Depths run from the output face; x passes through both cranks.
- Job: turns the robot's arm with up to 2,058 N m, and bears 5,194 N and 1,666 N m of tilt.
- Arm: 50 mm spigot, 5 long; M14 screws at ±90° on 42 mm radius and 35° either side of them on 49 mm; 6 mm pin at −90°, 30 mm out.
- Cranks at x = ±36: bearing cups 35 × 11 mm, backs at depth 17; 50 mm gears at 6 to 13; crank ends at 3.
- Motor pinion on the axis, 26 mm across.
- 36 balls of 9.525 mm on a 130 mm circle at depth 24, contact 40°, pushing towards the output.
- Seal for a 135 mm shaft at depth 10 to 18.
- Two discs at 31 to 55 orbit by 1.25 mm. Each has 23 mm holes on 42 mm radius at ±90° and 42° either side.
- A second bearing flange must be tied on at depth 55.5.
- 5,000 a year.

The carrier must reach through moving discs and still act as one stiff body with the far flange. Six 20 mm posts do this: in 23 mm holes they keep 0.25 mm beyond the 1.25 mm orbit. The outer four are tapped M10; the middle two take 10 mm taper pins, which hold alignment and the torque that friction cannot.

It is forged in 42CrMo4, with two ribs from which the posts are milled. The steel induction hardens, so the ball groove, of 4.9 mm radius, is ground straight into it and no inner ring is needed. Groove and cup seats are finished with the flange attached.

Pockets 58 mm wide and 15 deep leave 4 mm round the gears, with 2 mm of floor as the cups' shoulder. The 30 mm bore passes the pinion. The register is 5.5 mm deep for the 5 mm spigot. M14 threads run 20 mm deep. The 135 mm seal track is plunge ground, without lead.

The part in CadQuery (millimetres):

```python
"""Output carrier. The output face is at z = 76, so a depth in the brief is 76 - z; z = 0 is the outer face of the hold flange, the second bearing flange."""

import math
import cadquery as cq

LENGTH = 76
MID = 33  # between the two discs
LEAD = 0.5  # lead-in chamfer of seats and holes
EDGE = 0.3  # broken edge
DRILL_POINT, REAM_STOCK = 140, 0.2
PIN_BAND_W = 24
BAND_Z = (MID - PIN_BAND_W / 2, MID + PIN_BAND_W / 2)
CRANK_R = 36
CRANK_SPOTS = [(CRANK_R, 0), (-CRANK_R, 0)]
ECCENTRIC_W = 12
CHEEK_Z = (MID - ECCENTRIC_W, MID + ECCENTRIC_W)
WASHER_T = 1
TAPER_D = 35
TAPER_T = 13
CUP_Z = (CHEEK_Z[0] - WASHER_T - TAPER_T, CHEEK_Z[1] + WASHER_T + TAPER_T)  # backs of the cups
BALL_D = 9.525
BALL_CIRCLE_R = 65
BALL_RISE = 7
CONTACT_ANGLE = 40
RACE_R = 4.9  # radius of the ball grooves
MAIN_SHIM_T = 1
MAIN_PRELOAD = 0.02  # the shim behind the outer ring of the hold flange's ball bearing is so much thicker than the gap measured there: 4.5 kN on the balls
MAIN_BACK_Z = (BAND_Z[0] - MAIN_SHIM_T, BAND_Z[1])  # backs of the outer rings
SCREW_D = 10
SCREW_PITCH = 1.5
DOWEL_D = 10
DOWEL_TAPER = 1 / 50
DOWEL_IN_POST = 14
CUP_SEAT_D = TAPER_D - 0.03
DOWEL_GRIP = 0.01
OUTPUT_D, OUTPUT_CHAMFER, SEAL_TRACK_Z = 135, (0.7, 1.5), 58  # the seal's lips go on over a fitting sleeve
CENTRE_BORE_D = 30
REGISTER_D, REGISTER_DEPTH, RECESS_D = 50, 5.5, 47  # H7 register for the arm's spigot, 5 long at most; its floor lies above the gears
POCKET_D, POCKET_DEPTH = 58, 15
MOUNT_D, MOUNT_PITCH = 14, 2
MOUNT_DEPTH, MOUNT_DRILLED = 20, 26
MOUNT_INNER_R, MOUNT_OUTER_R, MOUNT_SPREAD = 42, 49, 35
LOCATOR_D, LOCATOR_R = 6, 30
LOCATOR_DEPTH = 12
POST_D, POST_R, POST_SPREAD, POST_L = 20, 42, 42, 25
POST_Z = (MID - POST_L / 2, MID + POST_L / 2)  # also the inner faces of hold flange and carrier
DOWEL_TIP = POST_Z[0] + DOWEL_IN_POST
MILL_FILLET = 0.76  # at the roots of the posts and the floors of the pockets
CUP_SHOULDER_D = 29
TURNED_FILLET = 1  # under the seal track and in the recess
SCREW_TAPPED, SCREW_DRILLED, DOWEL_SEAT_L, DOWEL_DRILLED = 18, 22, 16, 18  # depths in the posts
HOLD_D = 129


def polar(radius, degrees):
    return radius * math.cos(math.radians(degrees)), radius * math.sin(math.radians(degrees))


SIDES = (90, 270)  # the two groups of posts and of output holes lie square to the cranks
MOUNT_SPOTS = [polar(MOUNT_OUTER_R if k else MOUNT_INNER_R, side + k * MOUNT_SPREAD) for side in SIDES for k in (-1, 0, 1)]
DOWEL_SPOTS = [polar(POST_R, side) for side in SIDES]
SCREW_SPOTS = [polar(POST_R, side + k * POST_SPREAD) for side in SIDES for k in (-1, 1)]
POST_SPOTS = [polar(POST_R, side + k * POST_SPREAD) for side in SIDES for k in (-1, 0, 1)]
RACE_SHIFT = polar(RACE_R - BALL_D / 2, CONTACT_ANGLE)
RACE_CIRCLE_R = BALL_CIRCLE_R + RACE_SHIFT[0]
RACE_RISE = BALL_RISE - RACE_SHIFT[1] - MAIN_PRELOAD / 2
RACE_Z = MAIN_BACK_Z[1] + RACE_RISE
RACE_LAND_D = 2 * (RACE_CIRCLE_R - RACE_R)
RACE_H = math.sqrt(RACE_R**2 - (RACE_CIRCLE_R - HOLD_D / 2) ** 2)  # from the groove's floor to its shoulder


def rims(*places):
    """Picks the circular edges at the given (diameter, level) places."""
    return lambda e: any(abs(2 * e.radius() - d) + abs(e.Center().z - z) < 1e-4 for d, z in places)


def drilled_hole(d, depth, lead=LEAD):
    """A blind hole that ends in the drill's point, for cutEach."""
    point = d / 2 / math.tan(math.radians(DRILL_POINT / 2))
    drill = (
        cq.Workplane("XZ")
        .polyline([(0, 0), (d / 2 + lead, 0), (d / 2, -lead), (d / 2, -depth), (0, -depth - point)])
        .close()
        .revolve(360, (0, 0), (0, 1))
        .val()
    )
    return lambda loc: drill.moved(loc)


def dowel_hole_d(z):
    """The taper runs on through hold flange and post."""
    return DOWEL_D - DOWEL_GRIP + (DOWEL_TIP - z) * DOWEL_TAPER


def from_below(z):
    return cq.Workplane(cq.Plane(origin=(0, 0, z), xDir=(1, 0, 0), normal=(0, 0, -1)))


groove = polar(RACE_R, 135)
posts = cq.Workplane("XY", origin=(0, 0, POST_Z[0])).pushPoints(POST_SPOTS).circle(POST_D / 2).extrude(POST_L)

carrier = (
    cq.Workplane("XZ")
    .moveTo(0, POST_Z[1])
    .lineTo(RACE_LAND_D / 2, POST_Z[1])
    .lineTo(RACE_LAND_D / 2, RACE_Z)
    .threePointArc((RACE_CIRCLE_R + groove[0], RACE_Z + groove[1]), (HOLD_D / 2, RACE_Z + RACE_H))
    .lineTo(HOLD_D / 2, SEAL_TRACK_Z)
    .lineTo(OUTPUT_D / 2, SEAL_TRACK_Z)
    .lineTo(OUTPUT_D / 2, LENGTH - OUTPUT_CHAMFER[1])
    .lineTo(OUTPUT_D / 2 - OUTPUT_CHAMFER[0], LENGTH)
    .lineTo(0, LENGTH)
    .close()
    .revolve(360, (0, 0), (0, 1))
    .union(posts)
)
carrier = carrier.edges("%CIRCLE").filter(rims((POST_D, POST_Z[1]))).fillet(MILL_FILLET)
carrier = carrier.edges("%CIRCLE").filter(rims((HOLD_D, SEAL_TRACK_Z))).fillet(TURNED_FILLET)
carrier = (
    carrier.edges("%CIRCLE")
    .filter(rims((RACE_LAND_D, POST_Z[1]), (OUTPUT_D, SEAL_TRACK_Z), (POST_D, POST_Z[0])))
    .chamfer(LEAD)
)

# Output side
output_face = cq.Workplane("XY", origin=(0, 0, LENGTH))
carrier = (
    carrier.copyWorkplane(output_face)
    .pushPoints(CRANK_SPOTS)
    .cskHole(POCKET_D, POCKET_D + 2 * EDGE, 90, POCKET_DEPTH)
    .pushPoints(CRANK_SPOTS)
    .hole(CUP_SHOULDER_D)
)
carrier = carrier.edges("%CIRCLE").filter(rims((POCKET_D, LENGTH - POCKET_DEPTH))).fillet(MILL_FILLET)

# Register, recess and centre bore
recess_z = LENGTH - POCKET_DEPTH
centre = (
    cq.Workplane("XZ")
    .moveTo(0, LENGTH)
    .lineTo(REGISTER_D / 2 + EDGE, LENGTH)
    .lineTo(REGISTER_D / 2, LENGTH - EDGE)
    .lineTo(REGISTER_D / 2, LENGTH - REGISTER_DEPTH)
    .lineTo(RECESS_D / 2, LENGTH - REGISTER_DEPTH)
    .lineTo(RECESS_D / 2, recess_z + TURNED_FILLET)
    .tangentArcPoint((-TURNED_FILLET, -TURNED_FILLET))
    .lineTo(CENTRE_BORE_D / 2 + LEAD, recess_z)
    .lineTo(CENTRE_BORE_D / 2, recess_z - LEAD)
    .lineTo(CENTRE_BORE_D / 2, POST_Z[1] + LEAD)
    .lineTo(CENTRE_BORE_D / 2 + LEAD, POST_Z[1])
    .lineTo(0, POST_Z[1])
    .close()
    .revolve(360, (0, 0), (0, 1))
)
carrier = (
    carrier.cut(centre)
    .copyWorkplane(output_face)
    .pushPoints(MOUNT_SPOTS)
    .cskHole(MOUNT_D, MOUNT_D + 2 * LEAD, 90, MOUNT_DEPTH)
    .pushPoints(MOUNT_SPOTS)
    .cutEach(drilled_hole(MOUNT_D - MOUNT_PITCH, MOUNT_DRILLED), True)
    .pushPoints([(0, -LOCATOR_R)])
    .cutEach(drilled_hole(LOCATOR_D, LOCATOR_DEPTH, EDGE), True)
)

# Post side
dowel_mouth_d = dowel_hole_d(POST_Z[0])
dowel_drill_d = DOWEL_D - REAM_STOCK
dowel_seat = cq.Solid.makeCone(
    dowel_mouth_d / 2,
    dowel_hole_d(POST_Z[0] + DOWEL_SEAT_L) / 2,
    DOWEL_SEAT_L,
    cq.Vector(0, 0, 0),
    cq.Vector(0, 0, -1),
)
carrier = (
    carrier.copyWorkplane(from_below(POST_Z[1]))
    .pushPoints(CRANK_SPOTS)
    .cskHole(CUP_SEAT_D, CUP_SEAT_D + 2 * LEAD, 90, CUP_Z[1] - POST_Z[1])
    .copyWorkplane(from_below(POST_Z[0]))
    .pushPoints(SCREW_SPOTS)
    .cskHole(SCREW_D, SCREW_D + 2 * LEAD, 90, SCREW_TAPPED)
    .pushPoints(SCREW_SPOTS)
    .cutEach(drilled_hole(SCREW_D - SCREW_PITCH, SCREW_DRILLED), True)
    .pushPoints(DOWEL_SPOTS)
    .cutEach(drilled_hole(dowel_drill_d, DOWEL_DRILLED, (dowel_mouth_d - dowel_drill_d) / 2 + LEAD), True)
    .pushPoints(DOWEL_SPOTS)
    .cutEach(lambda loc: dowel_seat.moved(loc), True)
)

result = carrier
```
